This floor carries the machinery of a laboratory chiller, 31 kg filled, built 400 a year. With x from the centre line, y from the cabinet's front face and z from the floor's underside, it meets four M6 feet (x ±86, y 22 and 458), an 8 kg compressor's M6 bolts (x ±50.8, y 262.5 and 427.5), a condenser's 4.2 mm screws (x ±50, y 86), two posts (outer faces x ±96.5, screws y 424 and 440, z 14), two 4 mm magnets (front faces y 1, x ±45, z 12) and grille toes (x ±77, y 9 to 16). From below, at x ±87, come wall screws (y 90 and 432) and M4 grille bolts (y 150 and 370); a pipe clip's M4 screw (x 55, y 170) and cable ties (x 0, y 184 and 230) sit above, between walls at x ±104.

The floor must bring the compressor, condenser and posts down to four feet. I fold it from 1.5 mm galvanised steel, laser cut, as a tray of 196 × 470 mm with 22 mm rims.

The rims give the stiffness. Counting only the two side rims as upright strips, the compressor between feet 436 mm apart gives 78.5 × 323 × 113 / 436 = 6570 N·mm. Over 2 × 121 mm³ that is 27 MPa.

The side rims' inner faces stand at x ±96.5, where the posts screw on. The front rim's face at y 5 backs the 4 mm magnets. That rim stops at x ±72, so the grille's toes find flat floor beside it.

Feet, compressor, grilles and clip get clinch nuts, in 8.7 mm holes for M6 and 5.4 mm for M4, so nobody has to hold a nut. The wall screws cut their own thread in 3.2 mm holes. Each cable tie loops through two slots, round a 2.2 mm bridge.

CAD program (FreeCAD, mm):

```python
"""Base. Here z = 0 is the ground under the feet; the floor's underside is at z = 16."""

import FreeCAD as App
import Part
from FreeCAD import Vector

X, Z = Vector(1, 0, 0), Vector(0, 0, 1)
SIDES = (-1, 1)
HALF_W = 105
DEPTH = 480
T, CHASSIS_T = 1, 1.5  # panels and chassis, each bent to an inside radius of its thickness
FOOT_H, FOOT_X, FOOT_YS = 15, 86, (22, DEPTH - 22)
SEAM_X = 78
SIDE_Y = 260
SIDE_FIX = 110
SOLE_SCREW = 18
TAP_CLEAR = 4.8
TAP_PILOT = 3.2
CLINCH_M4 = 5.4
CLINCH_M6 = 8.7
BASE_Z, CHASSIS_X, CHASSIS_RIM, BASE_END = FOOT_H + T, 98, 22, 5
FLOOR_Z = BASE_Z + CHASSIS_T
POST_Y = 432
POST_SCREW_YS, LOW_SCREW_Z = (POST_Y - 8, POST_Y + 8), BASE_Z + 14
WALL_SCREW_YS = (90, POST_Y)
CASING_FIX_X = 50
CASING_SCREW_Y = 86
COMP_Y = 345
MOUNTS = [(sx * 50.8, COMP_Y + sy * 82.5) for sx in SIDES for sy in SIDES]  # 4 x 6.5 inch compressor base
DRIER_X = 72
DRIER_Y = 130
DRIER_L = 80
CLIP_REACH = 17
CAP_D = 2.2
HANK_YS = (184, 230)
STRAP_W, STRAP_T = 3.6, 1.2  # cable ties


def folded(width, length, height, t):
    """Sheet bent up at both sides, centred on the origin and run out along y."""
    sheet = Part.makeBox(width, length, height, Vector(-width / 2, -length / 2, 0))
    sheet = sheet.cut(Part.makeBox(width - 2 * t, length, height, Vector(t - width / 2, -length / 2, t)))

    def bends(z):
        return [e for e in sheet.Edges
                if abs(e.CenterOfMass.z - z) < 1e-5 and abs(e.Length - length) < 1e-5]

    outer = bends(0)
    sheet = sheet.makeFillet(2 * t, outer)
    return sheet.makeFillet(t, bends(t))


def pierce(shape, places, d, axis=Z, reach=3):
    """Round holes through the sheet at each place."""
    return shape.cut([Part.makeCylinder(d / 2, 2 * reach, p - axis * reach, axis) for p in places])


TAPPERS = {
    "casing": [Vector(s * CASING_FIX_X, CASING_SCREW_Y, BASE_Z) for s in SIDES],
    "post foot": [Vector(s * CHASSIS_X, y, LOW_SCREW_Z) for s in SIDES for y in POST_SCREW_YS],
    "walls": [Vector(s * (HALF_W - SOLE_SCREW), y, FOOT_H) for s in SIDES for y in WALL_SCREW_YS],
}
GRILLE_BOLTS = [Vector(s * (HALF_W - SOLE_SCREW), SIDE_Y + e * SIDE_FIX, FOOT_H) for s in SIDES for e in SIDES]  # a spanner reaches them from the side
DRIER_CLIP = Vector(DRIER_X, DRIER_Y + DRIER_L / 2, FLOOR_Z)
HANK_TIES = [Vector(0, y, BASE_Z) for y in HANK_YS]
CLINCH_NUTS = GRILLE_BOLTS + [DRIER_CLIP - X * CLIP_REACH]
FEET = [Vector(s * FOOT_X, y, FOOT_H) for s in SIDES for y in FOOT_YS]
MOUNT_PLACES = [Vector(x, y, FLOOR_Z) for x, y in MOUNTS]


def tray(z, rim, front, back, end_half):
    """Chassis sheet with its outer face at z and four rims up."""
    bend = 2 * CHASSIS_T + 1
    sides = folded(2 * CHASSIS_X, back - front - 2 * bend, rim, CHASSIS_T)
    ends = folded(back - front, 2 * end_half, rim, CHASSIS_T)
    ends = ends.rotated(Vector(0, 0, 0), Z, 90)
    return sides.fuse(ends).removeSplitter().translated(Vector(0, (front + back) / 2, z))


base = tray(BASE_Z, CHASSIS_RIM, BASE_END, DEPTH - BASE_END, SEAM_X - 6)
base = pierce(base, FEET + MOUNT_PLACES, CLINCH_M6)
base = pierce(base, CLINCH_NUTS, CLINCH_M4)
base = pierce(base, TAPPERS["walls"], TAP_PILOT)

slot_w, slot_l, slot_h = STRAP_W + 1, STRAP_T + 1, 4 * CHASSIS_T
slots = []
for p in HANK_TIES:
    for s in SIDES:
        centre = p + Vector(0, s * (CAP_D + STRAP_T + 1) / 2, 0)
        slots.append(Part.makeBox(slot_w, slot_l, slot_h, centre - Vector(slot_w / 2, slot_l / 2, slot_h / 2)))
base = base.cut(slots)

base = pierce(base, TAPPERS["casing"], TAP_CLEAR)
base = pierce(base, TAPPERS["post foot"], TAP_CLEAR, X)

result = base
Part.show(result)
```
